This part closes the rear of the slot in which a demolition robot's arm stands, and ties the slot's two side walls together.

Position: y across from the machine's centreline, z up from the floor.
- Side walls: inner faces at y = ±140, tops at z = 1,116.
- A 4 mm sheet cover rests on the top edge and is held there by M6 screws at y = ±95. It is taken off for service.
- When the arm leans right back, six hoses of 14 to 20 mm press toward the middle of the top edge. Leave them an opening at least 150 mm wide and 50 mm deep, with no sharp corners.
- Below z = 770 a hydraulic cylinder swings through; keep that space open.
- Sideways shocks from the arm reach the walls.
- Quantity: 60 a year.

The walls need a stiff tie near their tops, and a flat plate between them is stiffest against sideways racking. I make it 280 mm wide, to fit between the inner faces, and run it from z = 790 to 1,116. That leaves 20 mm over the space kept for the cylinder.

The thickness comes from the cover's screws, which enter the top edge. In 12 mm plate an M6 thread keeps 3 mm of steel on each side. The threads are 14 mm deep.

For the hoses, the top edge has a relief 160 mm wide and 60 mm deep, with 20 mm radii in its lower corners. Its sides stand at y = ±80, so 12 mm of steel remains beside each thread, and 9 mm at its mouth, where the relief's corner is rounded. Left square, the relief's two upper corners and its edges on both faces would chafe the hoses, so I round them all to a 3 mm radius. The corners are cut with the outline, and the edges are ground before the plate is painted. The material is S355 like the walls it is welded to. It is laser-cut, and the edge holes are drilled and tapped in a jig.

The part in OpenSCAD (millimetres):

```openscad
// Bulkhead, drawn flat: X is the brief's y, Y is its z from the floor, and Z runs through the thickness from the plate's middle.

$fn = 96;

PITCH = 1; // of the M6 thread
PLATE_T = 15; // thickness of the slot's side walls
RIM_T = 4;
HOOD_TOP = 1120;
SLOT_HALF = 155;
SLOT_IN = SLOT_HALF - PLATE_T;
BULKHEAD_T = 12;
BULKHEAD_LOW = 790;
TAIL_T = RIM_T;
WALL_TOP = HOOD_TOP - TAIL_T;
RELIEF_W = 160;
RELIEF_DOWN = 60;
RELIEF_R = 20;
RELIEF_EDGE_R = 3; // on the relief's upper corners and its edges on both faces, which the hoses touch
TAIL_SCREW_Y = 95;
eps = 0.01;

// A blind hole down from z = 0, with the drill's point.
module drilled(diameter, depth) {
    rotate_extrude()
        polygon([
            [0, eps], [diameter / 2, eps],
            [diameter / 2, -depth], [0, -depth - 0.3 * diameter]
        ]);
}

// A blind thread down from z = 0; its core hole goes three pitches deeper.
module tapped(size, depth, pitch) {
    drilled(size - pitch, depth + 3 * pitch);
    translate([0, 0, -depth])
        cylinder(d = size, h = depth + eps);
}

// A slice of the relief, up from z = 0, whose outline grows from grow1 to grow2.
module relief_slice(h, grow1 = 0, grow2 = 0) {
    hull()
        for (x = [-1, 1], y = [-1, 1])
            translate([x * (RELIEF_W / 2 - RELIEF_R), WALL_TOP + y * (RELIEF_DOWN - RELIEF_R), 0]) {
                cylinder(h = h, r1 = RELIEF_R + grow1, r2 = RELIEF_R + grow2);
                translate([0, 0, h])
                    cylinder(h = eps, r = RELIEF_R + grow2);
            }
}

// The relief, flared towards both faces to round its edges.
module relief() {
    r = RELIEF_EDGE_R;
    straight = BULKHEAD_T / 2 - r;
    steps = $fn / 4;

    translate([0, 0, -straight - eps])
        relief_slice(2 * straight + eps);
    for (side = [0, 1])
        mirror([0, 0, side])
            for (k = [0 : steps - 1]) {
                a = 90 * k / steps;
                b = 90 * (k + 1) / steps;
                translate([0, 0, straight + r * sin(a)])
                    relief_slice(r * (sin(b) - sin(a)), r * (1 - cos(a)), r * (1 - cos(b)));
            }
}

// What rounds the relief's upper corner on the +x side.
module upper_corner() {
    r = RELIEF_EDGE_R;
    translate([RELIEF_W / 2 + r, WALL_TOP - r, 0])
        linear_extrude(BULKHEAD_T + 2, center = true)
            difference() {
                translate([-r - 1, 0])
                    square(r + 1);
                circle(r);
            }
}

difference() {
    translate([-SLOT_IN, BULKHEAD_LOW, -BULKHEAD_T / 2])
        cube([2 * SLOT_IN, WALL_TOP - BULKHEAD_LOW, BULKHEAD_T]);
    relief();
    for (side = [0, 1])
        mirror([side, 0, 0])
            upper_corner();
    for (side = [-1, 1])
        translate([side * TAIL_SCREW_Y, WALL_TOP, 0])
            rotate([-90, 0, 0])
                tapped(6, 14, PITCH);
}
```
